A robot gripper's housing, between wrist flange and jaw guide; IP65 against coolant. Heights are from the wrist face; jaws travel along X.

- Drive, 46.5 mm across, enters from the base and hangs at 107: 22 mm spigot, four M3 on a 36 mm circle. Its tab, 6 mm wide, reaches radius 26 at 225°. Four cable cores run beside it.
- Output bearing 15 × 24 × 5 at 109.5, then circlip and 24 × 5 lip seal.
- Jaw guide seats at 114: a 103 mm circle cut to 63 mm across Y, M4 at (±32, ±26), 29.2 mm central bore. Its wet slots have their floors at 121. Two 4 mm dowels locate it, at (18, 26.5) and (−18, −26.5). Its two M6 stop screws, at (8, −18) and (−8, 18), stand 0.3 mm out of its underside.
- Flange disc ends at 8; its ears on ±Y reach 22.4, inner radius 33, M5 at X ±10.5, height 16.
- Cover: 62.8 mm, seat at 12.2, six M2.5 on 56 mm.
- M12 × 1.5 gland on −X at 49.5.
- Light pipe, 3 mm, glued in on +X at 18.5.
- Side load 300 N at 163.
- 800 a year.

Nearly every interface is round and shares one axis, so I turn the body from 6061-T6 bar and mill the flats, notches, pockets and holes. At 800 a year a casting die wouldn't pay, as all the seats need cutting anyway.

The outside is a 75 mm cylinder that flares to 103 mm just below the jaw guide, where the width is needed. Flats bring it to 63 mm across Y. The mouth is 48 mm, enough for the drive, with a keyway for its tab. Behind it the chamber opens to 58 mm, which gives the cores 5.7 mm beside the motor and leaves a 2.5 mm wall at the broad flats.

The top wall is 7 mm thick and holds the bearing. A 29 mm boss on it houses the seal and carries an O-ring for the guide's bore. It ends at 120.8, just under the slots' floors, so coolant drains past it. Pockets in the rim take out weight where nothing bears.

The model, in CadQuery:

```python
"""Body. Drawn from the wrist face, so that its heights are the gripper's."""

import math
import cadquery as cq

PITCH = {2: 0.4, 2.5: 0.45, 3: 0.5, 4: 0.7, 5: 0.8, 6: 1, 12: 1.5}  # metric threads
CLEAR = {2: 2.2, 2.5: 2.9, 3: 3.4, 4: 4.5, 5: 5.5, 6: 6.6}  # clearance holes
RUN_OUT = 2  # pitches drilled under a blind thread
LEAD_IN = 0.5  # chamfer on bores and spigots
EDGE = 0.3  # broken edges
BASE_R = 37.5
DISC_Z = 8
EAR_Z, EAR_ANGLE = 22.5, 38  # top of the notches for the flange's ears, and half of the ears' arc
EAR_R = 33  # their inner face
EAR_PLAY = 0.1
NOTCH_CORNER_R = 2.2
EAR_SCREW_X, EAR_SCREW_Z = 10.5, 16  # an ear's two screws are parallel
SEAM_Z = 114
RIM_R = 51.5
FLAT_Y, FLAT_X = 31.5, 33.5  # broad and narrow flats
RAMP_R, RAMP_Y_Z, RAMP_X_Z = 60, 52, 55  # the flats run out toward the base on this radius
FLARE_Z, FLARE_ANGLE, FLARE_ROOT_R, FLARE_RIM_R = 93.5, 38, 12, 8
FLARE_TOP_Z = FLARE_Z + (RIM_R - BASE_R) * math.tan(math.radians(FLARE_ANGLE))
SCOOP_Z, SCOOP_R = 84.8, 12  # the narrow flats run out into the flare
BLEND_R = 7  # round all four flats
LINE_D, LINE_DEPTH = 1.5, 0.3  # outline groove
LINE_X, LINE_TOP_X, LINE_KNEE_Z, LINE_ANGLE, LINE_LOW_Z = 16.3, 35, 107.2, 31, 30
LINE_KNEE_R, LINE_WAIST_R = 4, 11
SIDE_HOLE_X, SIDE_HOLE_Z, SIDE_HOLE_DEPTH, SIDE_HOLE_SINK_D = 10.5, 94, 6, 4.6
GLAND_Z, GLAND_SPOT_D, GLAND_SEAT_X = 49.5, 18, 33.2
LIGHT_Z, LIGHT_D, LIGHT_SINK_D = 18.5, 3, 3.8
COVER_SEAT_D, COVER_SEAT_Z = 63, 12.2
MOUTH_D = 48
CHANNEL_W, KEYWAY_W, KEYWAY_ANGLE, CHANNEL_R = 11, 6.4, 225, 27.5  # in the mouth: a channel for the pigtail's cores, and a keyway that clocks the drive
CHAMBER_D, CHAMBER_Z0, CHAMBER_Z1 = 58, 22, 90
ROOF_Z = 107
SPIGOT_D = 22
OUTPUT_BEARING = (15, 24, 5)  # 6802
OUTPUT_BEARING_Z = 109.5
CLIP_Z = OUTPUT_BEARING_Z + OUTPUT_BEARING[2]
CLIP_GROOVE_D = 25.2
CLIP_GROOVE_W = 1.3
LIP_SEAL_W = 5
BOSS_D, BOSS_Z = 29, CLIP_Z + CLIP_GROOVE_W + LIP_SEAL_W  # it ends just under the slots' floors, so that water runs off the seal and out of their ends
O_GROOVE_D = 26.8
O_GROOVE_W = 2
O_GROOVE_Z = 117
WINGS = [(26, 45.5, 38, 9), (26, 37, 26, 17)]  # lightening pockets: from x, to x, width and depth
POCKET_R = 5.2
REDUCER_PCD, REDUCER_SPOT_D, REDUCER_SPOT_DEPTH = 36, 6.2, 3.6
COVER_PCD, COVER_TAP = 56, 6
COVER_SCREW_ANGLES = [middle + side * 67.5 for middle in (90, 270) for side in (-1, 0, 1)]  # the cover fits two ways, which are alike
EAR_TAP, EAR_RUN_OUT = 8.2, 1.5
DOWEL_D = 4
DOWEL_DEPTH = 8
DOWEL_PRESS = 0.02
DOWELS = [(18, 26.5), (-18, -26.5)]
HEAD_SCREW_X = 32
HEAD_SCREW_Y = 26
HEAD_TAP = 11.2
STOP_X = 8
STOP_Y = 18
STOP_RECESS = 1
STOPS = [(STOP_X, -STOP_Y), (-STOP_X, STOP_Y)]
SUPPLY_PLUG_ANGLE = 180
GLAND_D = 12


def polar(r, angle):
    return r * math.cos(math.radians(angle)), r * math.sin(math.radians(angle))


def radial(angle, r, z):
    """A workplane on the circumference whose z axis points outward."""
    return cq.Workplane(cq.Plane(origin=(*polar(r, angle), z), xDir=(0, 0, -1), normal=(*polar(1, angle), 0)))


def turned(section):
    """A section in the XZ plane, turned about the z axis."""
    return section.revolve(360, (0, 0, 0), (0, 1, 0))


def half_section(*points):
    """Half of a turned section, as (radius, z)."""
    return cq.Workplane("XZ").polyline(points).close()


def tapped_hole(places, d, depth, run_out=RUN_OUT):
    """A blind thread at the current places, drilled run_out pitches deeper."""
    return places.cboreHole(d - PITCH[d], d, depth, depth + run_out * PITCH[d])


def pocket_pair(x0, x1, width, depth):
    """Two pockets, one on each side of the axis."""
    return (
        cq.Workplane("XY", origin=(0, 0, SEAM_Z))
        .rarray(x0 + x1, 1, 2, 1)
        .rect(x1 - x0, width)
        .extrude(-depth)
        .edges("|Z")
        .fillet(POCKET_R)
    )


def ear_room(play, corner_r):
    """The room of the +y ear, open to the outside."""
    reach = EAR_ANGLE + math.degrees(play / BASE_R)
    base = cq.Workplane("XY", origin=(0, 0, DISC_Z))
    return (
        base.polyline([(0, 0), polar(2 * BASE_R, 90 - reach), polar(2 * BASE_R, 90 + reach)])
        .close()
        .extrude(EAR_Z - DISC_Z)
        .cut(cq.Workplane("XY", origin=(0, 0, DISC_Z)).circle(EAR_R - play / 2).extrude(EAR_Z - DISC_Z))
        .edges("|Z and <Y")
        .fillet(corner_r)
    )


def body_outline():
    """The turned shape, from the base to the seam."""
    half_turn = math.radians(90 - FLARE_ANGLE) / 2
    root, rim = FLARE_ROOT_R * math.tan(half_turn), FLARE_RIM_R * math.tan(half_turn)  # the rounds' tangent lengths
    root_x, root_z = polar(root, FLARE_ANGLE)
    rim_x, rim_z = polar(rim, FLARE_ANGLE)
    return (
        cq.Workplane("XZ")
        .moveTo(0, DISC_Z)
        .lineTo(BASE_R, DISC_Z)
        .lineTo(BASE_R, FLARE_Z - root)
        .tangentArcPoint((BASE_R + root_x, FLARE_Z + root_z), relative=False)
        .lineTo(RIM_R - rim_x, FLARE_TOP_Z - rim_z)
        .tangentArcPoint((RIM_R, FLARE_TOP_Z + rim), relative=False)
        .lineTo(RIM_R, SEAM_Z)
        .lineTo(0, SEAM_Z)
        .close()
    )


def broad_face_y(z):
    """How far the broad flat, or its run-out, lies from the axis."""
    return FLAT_Y + RAMP_R - math.sqrt(RAMP_R ** 2 - max(RAMP_Y_Z - z, 0) ** 2)


def outline_groove_path():
    """The middle of the ball that cuts the groove in the +y face, as a list of edges."""
    lift = LINE_D / 2 - LINE_DEPTH
    waist_z = LINE_KNEE_Z - (LINE_TOP_X - LINE_X) * math.tan(math.radians(LINE_ANGLE))
    half_turn = math.radians(90 - LINE_ANGLE) / 2
    knee, waist = LINE_KNEE_R * math.tan(half_turn), LINE_WAIST_R * math.tan(half_turn)  # the bends' tangent lengths
    knee_x, knee_z = polar(knee, LINE_ANGLE)
    waist_dx, waist_dz = polar(waist, LINE_ANGLE)
    path = []
    for side in (1, -1):
        path += (
            cq.Workplane("XZ", origin=(0, FLAT_Y + lift, 0))
            .moveTo(side * LINE_TOP_X, SEAM_Z + 1)
            .lineTo(side * LINE_TOP_X, LINE_KNEE_Z + knee)
            .tangentArcPoint((side * (LINE_TOP_X - knee_x), LINE_KNEE_Z - knee_z), relative=False)
            .lineTo(side * (LINE_X + waist_dx), waist_z + waist_dz)
            .tangentArcPoint((side * LINE_X, waist_z - waist), relative=False)
            .lineTo(side * LINE_X, RAMP_Y_Z)
            .wire()
            .edges()
            .vals()
        )
    centre_z = LINE_LOW_Z + LINE_X
    bow = [(LINE_X, RAMP_Y_Z), (LINE_X, (RAMP_Y_Z + centre_z) / 2), *[(x, centre_z - z) for x, z in (polar(LINE_X, a) for a in range(0, 181, 10))],
           (-LINE_X, (RAMP_Y_Z + centre_z) / 2), (-LINE_X, RAMP_Y_Z)]
    path.append(
        cq.Workplane("XY")
        .spline([(x, broad_face_y(z) + lift, z) for x, z in bow], tangents=[(0, 0, -1), (0, 0, 1)])
        .val()
    )
    return path


body = turned(body_outline())

broad_flat = (
    cq.Workplane("YZ")
    .moveTo(FLAT_Y + RAMP_R, RAMP_Y_Z - RAMP_R)
    .lineTo(FLAT_Y + RAMP_R, BOSS_Z)
    .lineTo(FLAT_Y, BOSS_Z)
    .lineTo(FLAT_Y, RAMP_Y_Z)
    .tangentArcPoint((FLAT_Y + RAMP_R, RAMP_Y_Z - RAMP_R), relative=False)
    .close()
    .extrude(RIM_R + 1, both=True)
)
body = (
    body.cut(broad_flat)
    .cut(broad_flat.mirror("XZ"))
    .faces()
    .filter(lambda f: abs(f.BoundingBox().center.y) > FLAT_Y - 1)
    .edges("not |X")
    .fillet(BLEND_R)
)

narrow_flat = (
    cq.Workplane("XZ")
    .moveTo(FLAT_X + RAMP_R, RAMP_X_Z - RAMP_R)
    .lineTo(FLAT_X + RAMP_R, SCOOP_Z + SCOOP_R)
    .lineTo(FLAT_X + SCOOP_R, SCOOP_Z + SCOOP_R)
    .tangentArcPoint((FLAT_X, SCOOP_Z), relative=False)
    .lineTo(FLAT_X, RAMP_X_Z)
    .tangentArcPoint((FLAT_X + RAMP_R, RAMP_X_Z - RAMP_R), relative=False)
    .close()
    .extrude(FLAT_Y, both=True)
)
body = (
    body.cut(narrow_flat)
    .cut(narrow_flat.mirror("YZ"))
    .faces()
    .filter(lambda f: max(-f.BoundingBox().ymin, f.BoundingBox().ymax) < BASE_R / 2)  # only the narrow flats and their run-outs
    .edges("not |Y")
    .fillet(BLEND_R)
)
body = body.faces(">Z").edges().chamfer(EDGE)  # the seam

for stretch in outline_groove_path():
    groove = (
        cq.Workplane(cq.Plane(origin=stretch.startPoint(), normal=stretch.tangentAt(0)))
        .circle(LINE_D / 2)
        .sweep(stretch, isFrenet=True)
    )
    body = body.cut(groove).cut(groove.rotate((0, 0, 0), (0, 0, 1), 180))

notch = ear_room(EAR_PLAY, NOTCH_CORNER_R)  # notches for the flange's ears
body = body.cut(notch).cut(notch.rotate((0, 0, 0), (0, 0, 1), 180))

boss_r, seat_r = BOSS_D / 2, OUTPUT_BEARING[1] / 2
body = body.union(turned(half_section(  # the boss with its O-ring's groove
    (0, SEAM_Z), (boss_r, SEAM_Z), (boss_r, O_GROOVE_Z), (O_GROOVE_D / 2, O_GROOVE_Z), (O_GROOVE_D / 2, O_GROOVE_Z + O_GROOVE_W),
    (boss_r, O_GROOVE_Z + O_GROOVE_W), (boss_r, BOSS_Z - LEAD_IN), (boss_r - LEAD_IN, BOSS_Z), (0, BOSS_Z))))
body = body.cut(turned(half_section(  # cover seat, mouth, chamber, neck and the bores of the top wall
    (0, DISC_Z), (COVER_SEAT_D / 2 + EDGE, DISC_Z), (COVER_SEAT_D / 2, DISC_Z + EDGE), (COVER_SEAT_D / 2, COVER_SEAT_Z),
    (MOUTH_D / 2 + LEAD_IN, COVER_SEAT_Z), (MOUTH_D / 2, COVER_SEAT_Z + 2 * LEAD_IN), (MOUTH_D / 2, CHAMBER_Z0),
    (CHAMBER_D / 2, CHAMBER_Z0), (CHAMBER_D / 2, CHAMBER_Z1), (MOUTH_D / 2, CHAMBER_Z1), (MOUTH_D / 2, ROOF_Z),
    (SPIGOT_D / 2 + EDGE, ROOF_Z), (SPIGOT_D / 2, ROOF_Z + EDGE), (SPIGOT_D / 2, OUTPUT_BEARING_Z), (seat_r, OUTPUT_BEARING_Z),
    (seat_r, CLIP_Z), (CLIP_GROOVE_D / 2, CLIP_Z), (CLIP_GROOVE_D / 2, CLIP_Z + CLIP_GROOVE_W), (seat_r, CLIP_Z + CLIP_GROOVE_W),
    (seat_r, BOSS_Z - LEAD_IN), (seat_r + EDGE, BOSS_Z), (0, BOSS_Z))))

for width, angle in ((CHANNEL_W, SUPPLY_PLUG_ANGLE), (KEYWAY_W, KEYWAY_ANGLE)):  # cable channel and keyway
    body = body.cut(
        cq.Workplane("XY")
        .box(CHANNEL_R, width, CHAMBER_Z0 - COVER_SEAT_Z, centered=(False, True, False))
        .edges("|Z")
        .fillet(NOTCH_CORNER_R)
        .rotate((0, 0, 0), (0, 0, 1), angle)
        .translate((0, 0, COVER_SEAT_Z))
    )
for x0, x1, width, depth in WINGS:
    body = body.cut(pocket_pair(x0, x1, width, depth))

seam = cq.Workplane("XY", origin=(0, 0, SEAM_Z))
body = tapped_hole(body.copyWorkplane(seam).rarray(2 * HEAD_SCREW_X, 2 * HEAD_SCREW_Y, 2, 2), 4, HEAD_TAP)
body = (
    body.copyWorkplane(seam)
    .pushPoints(DOWELS)
    .hole(DOWEL_D - DOWEL_PRESS, DOWEL_DEPTH)
    .pushPoints(STOPS)
    .hole(REDUCER_SPOT_D, STOP_RECESS)
    .polarArray(REDUCER_PCD / 2, 45, 360, 4)
    .cboreHole(CLEAR[3], REDUCER_SPOT_D, REDUCER_SPOT_DEPTH, SEAM_Z - ROOF_Z)
)

cover_seat = cq.Workplane(cq.Plane(origin=(0, 0, COVER_SEAT_Z), xDir=(1, 0, 0), normal=(0, 0, -1)))
body = tapped_hole(body.copyWorkplane(cover_seat).pushPoints([polar(COVER_PCD / 2, a) for a in COVER_SCREW_ANGLES]), 2.5, COVER_TAP)

for a in (90, 270):
    ear_screws = [(0, -EAR_SCREW_X), (0, EAR_SCREW_X)]
    body = tapped_hole(body.copyWorkplane(radial(a, EAR_R, EAR_SCREW_Z)).pushPoints(ear_screws), 5, EAR_TAP, EAR_RUN_OUT)
    side_holes = [(0, -SIDE_HOLE_X), (0, SIDE_HOLE_X)]
    body = tapped_hole(body.copyWorkplane(radial(a, FLAT_Y, SIDE_HOLE_Z)).pushPoints(side_holes), 4, SIDE_HOLE_DEPTH)
    body = body.pushPoints(side_holes).cskHole(4, SIDE_HOLE_SINK_D, 90, 1)

body = (
    body.copyWorkplane(radial(180, BASE_R, GLAND_Z))
    .pushPoints([(0, 0)])
    .cboreHole(GLAND_D, GLAND_SPOT_D, BASE_R - GLAND_SEAT_X, BASE_R - MOUTH_D / 2)
)
body = (
    body.copyWorkplane(radial(0, BASE_R, LIGHT_Z))
    .pushPoints([(0, 0)])
    .cskHole(LIGHT_D, LIGHT_SINK_D, 90, BASE_R - MOUTH_D / 2 + 1)
)

result = body
```
